At the rear of a motor's core this piece insulates the winding, anchors its six wire ends and sets the angle of the sensor board. The core is 14 mm long, with a 38.8 mm bore, twelve 4 mm teeth, slots from 20.5 to 30 mm radius at the teeth, and to 31 mm midway between them, with 2.6 mm mouths, and a 1.6 mm hole at 31.7 mm radius, 165° from its key; another insulator fills its front half, and the coils build up 2.6 mm. The key lies in line with the middle of a slot. Counting angles from it, anticlockwise seen from the rear, the 1.2 mm thick board lies 6.5 mm behind the core and has, all at 31.7 mm radius, holes for 1 mm terminal pins, knurled to 1.08 mm where they are pressed in, at 45, 75, 135, 225, 255 and 315° and notches 1.8 mm wide at 90, 210 and 330°; the case's bore is 68 mm across, and the yearly need is 30,000.

The sensors are only as true as the board's angle to the teeth, so the same moulding, in PA6 V0, locates on the core and carries the board. A 1.4 mm peg enters the core's hole and lets the piece go on one way only. Three posts rise to shoulders at 6.5 mm, and their 1.6 mm pegs pass through the board's notches.

The six terminal pins press into holes 2.8 mm deep, in posts that join the winding's outer wall. The wall ends at 3.6 mm, so each pin has 2.9 mm free below the board for its wire to be wrapped and soldered.

The 0.8 mm end plate is 66.8 mm across and clears the case. Slot liners reach 6.9 mm into the core, which leaves 0.2 mm between them and the front set, and cheeks at the bore keep the turns off the rotor.

CAD program (build123d, mm):

```python
"""Rear insulator."""

from math import cos, radians, sin, tan
from build123d import *

LEAD_IN = 0.5
FRONT_BEARING = (10, 26, 8, 15.1)  # 6000
FRONT_BEARING_Z = 3
COLLAR_T = 1
COLLAR_Z = FRONT_BEARING_Z + FRONT_BEARING[2]
HUB_Z = COLLAR_Z + COLLAR_T
MAGNET_D = 38
HUB_FLANGE_T = 1.5
MAGNET_Z = HUB_Z + HUB_FLANGE_T
TEETH = 12
TOOTH_PITCH = 360 / TEETH
STATOR_D = 68
AIR_GAP = 0.4
STATOR_BORE = MAGNET_D + 2 * AIR_GAP
SHEET_T = 0.5
SHEETS = 28
STACK_L = SHEETS * SHEET_T
STACK_Z = MAGNET_Z
STACK_END_Z = STACK_Z + STACK_L
TOOTH_W = 4
SHOE_BACK = 20.5
YOKE_INSIDE = 30
SLOT_MOUTH = 2.6
SLOT_CORNER_R = 0.3
INDEX_D = 1.6  # hole for the rear insulator's peg
INDEX_R = 31.7
INDEX_ANGLE = 165
LINER_T = 0.8
LINER_PLAY = 0.05
LINER_LEAD_IN = (1, 0.15)  # long, deep
BOBBIN_H = 3.6
BOBBIN_WALL = 1
CHEEK_W = 8
INDEX_PEG_L = 2
GUIDE_GROOVE_W = 1  # one groove for each phase's crossover, round the front insulator's wall
GUIDE_RIB_T = 0.6
REAR_PLATE_D = STATOR_D - 1.2
PIN_D = 1
PIN_R = 31.7
POST_W = 2.4
PEG_D = 1.6
PEG_ANGLES = (90, 210, 330)
WINDING = {"U": (45, 15, -165, -135), "V": (75, 105, 285, 255), "W": (135, 165, 345, 315)}
PIN_ANGLES = [teeth[end] % 360 for end in (0, -1) for teeth in WINDING.values()]
BOARD_T = 1.2
BOARD_Z = 34


def slope(angle):
    return tan(radians(angle))


def polar(r, angle):
    return r * cos(radians(angle)), r * sin(radians(angle))


def turned(points):
    """A body of revolution about z from its (radius, z) outline."""
    with BuildPart(mode=Mode.PRIVATE) as body:
        with BuildSketch(Plane.XZ):
            Polygon(*points, align=None)
        revolve(axis=Axis.Z)
    return body.part


def slot_wall(inset, half_mouth=SLOT_MOUTH / 2):
    """Corners of the slot that lies on +x, from one side of its mouth round to the other."""
    half = TOOTH_PITCH / 2
    shoe, yoke, flank = SHOE_BACK + inset, YOKE_INSIDE - inset, TOOTH_W / 2 + inset
    mouth = ((shoe - half_mouth * sin(radians(half))) / cos(radians(half)), half_mouth)
    side = [mouth, *[tuple(Vector(u, -flank).rotate(Axis.Z, half))[:2] for u in (shoe, yoke)]]
    return [*side, (yoke / cos(radians(half)), 0), *[(x, -y) for x, y in reversed(side)]]


def slot_outline(inset):
    """The slot with its mouth, which opens into the bore."""
    into_bore = STATOR_BORE / 2 - 1
    return [(into_bore, SLOT_MOUTH / 2), *slot_wall(inset), (into_bore, -SLOT_MOUTH / 2)]


COIL_INSIDE = SHOE_BACK + LINER_T
COIL_OUTSIDE = YOKE_INSIDE - LINER_T
WALL_OUTSIDE = COIL_OUTSIDE + BOBBIN_WALL + 0.2
GUIDE_PITCH = GUIDE_GROOVE_W + GUIDE_RIB_T
GUIDE_H = LINER_T + len(WINDING) * GUIDE_PITCH


def slot_liner():
    """It hangs below z = 0 in the slot on +x, and its tip is bevelled to enter it."""
    length, (lead, bevel) = STACK_L / 2 - 0.1, LINER_LEAD_IN
    taper = length * slope(0.5)
    with BuildPart(mode=Mode.PRIVATE) as liner:
        for z, outer, inner in ((0, 0, 0), (lead - length, taper, taper), (-length, taper + bevel, taper)):
            with BuildSketch(Plane.XY.offset(z)) as section:
                mouth = SLOT_MOUTH / 2 + outer
                outside = slot_wall(LINER_PLAY + outer, mouth)
                Polygon(*outside, *reversed(slot_wall(LINER_T - inner, mouth)), align=None)
                fillet([v for v in section.vertices() if any((Vector(v) - Vector(p)).length < 0.01 for p in outside[1:-1])], SLOT_CORNER_R)
        loft(ruled=True)
    return liner.part


def insulator(plate_d, wall):
    """End plate on z = 0, slot liners below it, and above it the cheeks and the wall between which the coils are wound."""
    with BuildPart(mode=Mode.PRIVATE) as bobbin:
        add(wall)
        with BuildSketch(Plane.XY.offset(LINER_T)):
            RegularPolygon(COIL_OUTSIDE + 0.1, TEETH, major_radius=False)
        extrude(amount=GUIDE_H, taper=-1, mode=Mode.SUBTRACT)
        with BuildSketch(Plane.XY.offset(LINER_T)):
            with PolarLocations(COIL_INSIDE - BOBBIN_WALL / 2, TEETH, TOOTH_PITCH / 2):
                Rectangle(BOBBIN_WALL, CHEEK_W)
        extrude(amount=BOBBIN_H - LINER_T, taper=1)
        with BuildSketch():
            Circle(plate_d / 2)
            Circle(STATOR_BORE / 2 + 0.4, mode=Mode.SUBTRACT)
            with PolarLocations(0, TEETH):
                Polygon(*slot_outline(LINER_T), align=None, mode=Mode.SUBTRACT)
        extrude(amount=LINER_T)
        with PolarLocations(0, TEETH):
            add(slot_liner())
    return bobbin.part


seat = BOARD_Z - STACK_END_Z
with BuildPart(mode=Mode.PRIVATE) as wall:
    with BuildSketch(Plane.XY.offset(LINER_T)):
        RegularPolygon(WALL_OUTSIDE, TEETH, major_radius=False)
    extrude(amount=BOBBIN_H - LINER_T, taper=1)
    for angle in (*PIN_ANGLES, *PEG_ANGLES):
        with BuildSketch(Plane.XY.offset(LINER_T)):
            with Locations(polar((COIL_OUTSIDE + PIN_R) / 2, angle)):
                SlotCenterToCenter(PIN_R - COIL_OUTSIDE, POST_W, rotation=angle)
        extrude(amount=BOBBIN_H - LINER_T, taper=1)
with BuildPart() as rear:
    add(insulator(REAR_PLATE_D, wall.part))
    with Locations(*[(*polar(PIN_R, angle), BOBBIN_H) for angle in PIN_ANGLES]):
        Hole(PIN_D / 2, BOBBIN_H - LINER_T)
    # The board rests on three shoulders, whose pegs set the sensors' angle
    with Locations(*[polar(PIN_R, angle) for angle in PEG_ANGLES]):
        post, peg, top = POST_W / 2 - 0.1, PEG_D / 2, seat + BOARD_T
        add(turned([(0, BOBBIN_H), (post, BOBBIN_H), (post - 0.03, seat), (peg, seat), (peg - 0.02, top), (peg - 0.3, top + LEAD_IN), (0, top + LEAD_IN)]))
    # One peg in the core's index hole lets it go on one way only
    with Locations(polar(INDEX_R, INDEX_ANGLE)):
        peg = INDEX_D / 2 - 0.1
        add(turned([(0, 0), (peg, 0), (peg - 0.02, LEAD_IN - INDEX_PEG_L), (peg - 0.3, -INDEX_PEG_L), (0, -INDEX_PEG_L)]))

result = rear.part
```
